- Right-hand side frame of a tracked robot: carries five wheel axles and a gearmotor, and holds up the deck.
- Datum: middle of the deck's underside; x right, y rearward, z up, mm. The motor's mounting face is at x 77.5.
- Deck: 3.4 holes at x 69, y ±33 and ±63.
- Axles, 7 mm across, stand on the outer face, each held by an M4 screw from inside: (y, z) = (-116.5, -48.5), (-64.5, -84.5), (-7.5, -84.5), (49.5, -84.5).
- Rear axle: y 106.5, adjustable by ±3, z -84.5, between 9 mm washers.
- Motor: axis (-32, -30.5), boss 7 × 2.5 long, two M3 threads 17 apart along y.
- Worst load: 75 N forward on the rear axle, 26 outside the plate.
- Floor at z -113; keep 15 clear.
- 3,000 a year, dry rooms.

The rear axle decides the sheet. Its 75 N acts about 27 mm from mid-thickness, or 2 N m. With the axle fully back, some 16 mm of height remains beside the slot, so 2.5 mm sheet sees about 125 MPa; 5052-H32 yields at 193. In 1.5 mm it would yield. At 2.5 mm the motor's boss also ends flush with the outer face.

The plate is laser-cut, folded, tumbled and anodised. Two tabs, each 47.5 mm long, fold inward under the deck at a 2.5 mm radius and take the four screws. Between them the edge drops 0.5 mm below the start of the bends, so each tab folds freely.

The outline follows the axles: a nose of 8 mm radius round the front one, and a tail of 9.5 mm behind the slot. The lower edge is at z -94, 19 mm above the floor. Axle holes are 4.3 mm, and the rear slot has the same width and 6 mm of travel. The motor gets an 8 mm hole and two of 3.2. A grid of small holes and three groups of slanted slots pierce the rest.

The part in build123d (millimetres):

```python
"""Right side plate. Its inner face is at x = 0 here, which is x 77.5 from the brief's datum; y and z are the brief's."""

from math import cos, radians, sin, tan
from build123d import *

SHEET = 2.5
BEND_R = SHEET  # the least that the alloy bears
BEND_OUT = BEND_R + SHEET
M3_CLEAR, M4_CLEAR = 3.4, 4.3
DECK_W = 155
BOLT_X, BRACKET_Y = 69, 48
BRACKET_37 = (23.5, 30)  # pitches, across and along, of each group of four holes in the deck; this plate is screwed to the outer two
PLATE_X = DECK_W / 2
PLATE_HALF, PLATE_H = 71.5, 94
TAB_L, TAB_W = 47.5, 13
WAIST_DROP = BEND_OUT + 0.5
MOTOR_AT, IDLER_AT = (-32, -30.5), (-116.5, -48.5)
ROAD_Y, ROAD_Z, ROAD_PITCH = -64.5, -84.5, 57
TENSION_Y, TENSION_TRAVEL = ROAD_Y + 3 * ROAD_PITCH, 6
NOSE_R, NOSE_RISE, NOSE_FALL, NOSE_BLEND = 8, 17, 41, 6
TAIL_Y, TAIL_R, TAIL_RISE, TAIL_BLEND = 110.5, PLATE_H + ROAD_Z, 22, 18
MOTOR_HOLE, MOTOR_SCREWS = 8, 17
GRID_AT, GRID_PITCH, GRID_HOLE = (16, -24.5), 8, 2.5
GILLS_Y, GILLS_Z, GILL, GILL_LEAN = (-79.5, -29.5, 26.5), -60, (16, 2.8), 13
DISC_HOLE = 3.2


def polar(centre, radius, angle):
    return centre[0] + radius * cos(radians(angle)), centre[1] + radius * sin(radians(angle))


def nearest(shapes, point):
    return shapes.sort_by_distance(Vector(point))[0]


def bend_section(align):
    """One quarter of the ring between a bend's inner and outer radius."""
    with BuildSketch() as section:
        Circle(BEND_OUT)
        Circle(BEND_R, mode=Mode.SUBTRACT)
        Rectangle(BEND_OUT, BEND_OUT, align=align, mode=Mode.INTERSECT)
    return section.sketch


def side_face():
    """The flat of a side plate, up to where the bends of its tabs begin."""
    tail = (TAIL_Y, ROAD_Z)
    nose_top, nose_under = polar(IDLER_AT, NOSE_R, 90 + NOSE_RISE), polar(IDLER_AT, NOSE_R, 270 - NOSE_FALL)
    tail_top = polar(tail, TAIL_R, 90 - TAIL_RISE)
    throat = (-PLATE_HALF, nose_top[1] + (-PLATE_HALF - nose_top[0]) * tan(radians(NOSE_RISE)))
    chin = (nose_under[0] + (nose_under[1] + PLATE_H) / tan(radians(NOSE_FALL)), -PLATE_H)
    back = (PLATE_HALF, tail_top[1] + (tail_top[0] - PLATE_HALF) * tan(radians(TAIL_RISE)))
    waist = PLATE_HALF - TAB_L
    with BuildSketch() as face:
        with BuildLine():
            Polyline(nose_under, chin, (TAIL_Y, -PLATE_H))
            ThreePointArc((TAIL_Y, -PLATE_H), polar(tail, TAIL_R, 0), tail_top)
            Polyline(tail_top, back, (PLATE_HALF, -BEND_OUT), (waist, -BEND_OUT), (waist, -WAIST_DROP),
                     (-waist, -WAIST_DROP), (-waist, -BEND_OUT), (-PLATE_HALF, -BEND_OUT), throat, nose_top)
            ThreePointArc(nose_top, polar(IDLER_AT, NOSE_R, 180), nose_under)
        make_face()
        for corner, radius in ((throat, NOSE_BLEND), (chin, NOSE_BLEND), (back, TAIL_BLEND)):
            fillet(nearest(face.vertices(), corner), radius)
        with Locations(IDLER_AT, *[(ROAD_Y + k * ROAD_PITCH, ROAD_Z) for k in range(3)]):
            Circle(M4_CLEAR / 2, mode=Mode.SUBTRACT)
        with Locations((TENSION_Y, ROAD_Z)):
            SlotCenterToCenter(TENSION_TRAVEL, M4_CLEAR, mode=Mode.SUBTRACT)
        with Locations(MOTOR_AT):
            Circle(MOTOR_HOLE / 2, mode=Mode.SUBTRACT)
            with GridLocations(MOTOR_SCREWS, 0, 2, 1):
                Circle(DISC_HOLE / 2, mode=Mode.SUBTRACT)
        with Locations(GRID_AT), GridLocations(GRID_PITCH, GRID_PITCH, 6, 2):
            Circle(GRID_HOLE / 2, mode=Mode.SUBTRACT)
        with Locations(*[(y, GILLS_Z) for y in GILLS_Y]), GridLocations(GRID_PITCH, 0, 3, 1):
            SlotOverall(*GILL, rotation=90 + GILL_LEAN, mode=Mode.SUBTRACT)
    return face.sketch


def tabs_face():
    """The flats of both tabs, x along the plate, y inward from the end of their bends."""
    with BuildSketch() as face:
        with GridLocations(2 * PLATE_HALF - TAB_L, 0, 2, 1):
            Rectangle(TAB_L, TAB_W - BEND_R, align=(Align.CENTER, Align.MIN))
        with Locations((0, PLATE_X - BEND_R - BOLT_X)), GridLocations(2 * BRACKET_Y, 0, 2, 1), GridLocations(BRACKET_37[1], 0, 2, 1):
            Circle(M3_CLEAR / 2, mode=Mode.SUBTRACT)
    return face.sketch


side, tabs, bend = side_face(), tabs_face(), bend_section((Align.MIN, Align.MIN))
with BuildPart() as plate:
    extrude(Plane.YZ * side, SHEET, dir=(1, 0, 0))
    for end in (1, -1):
        extrude(Plane.XZ.offset(end * (PLATE_HALF - TAB_L / 2)) * Pos(-BEND_R, -BEND_OUT) * bend, TAB_L / 2, both=True)
    extrude(Pos(-BEND_R, 0) * Rot(0, 0, 90) * tabs, -SHEET)

result = plate.part
```
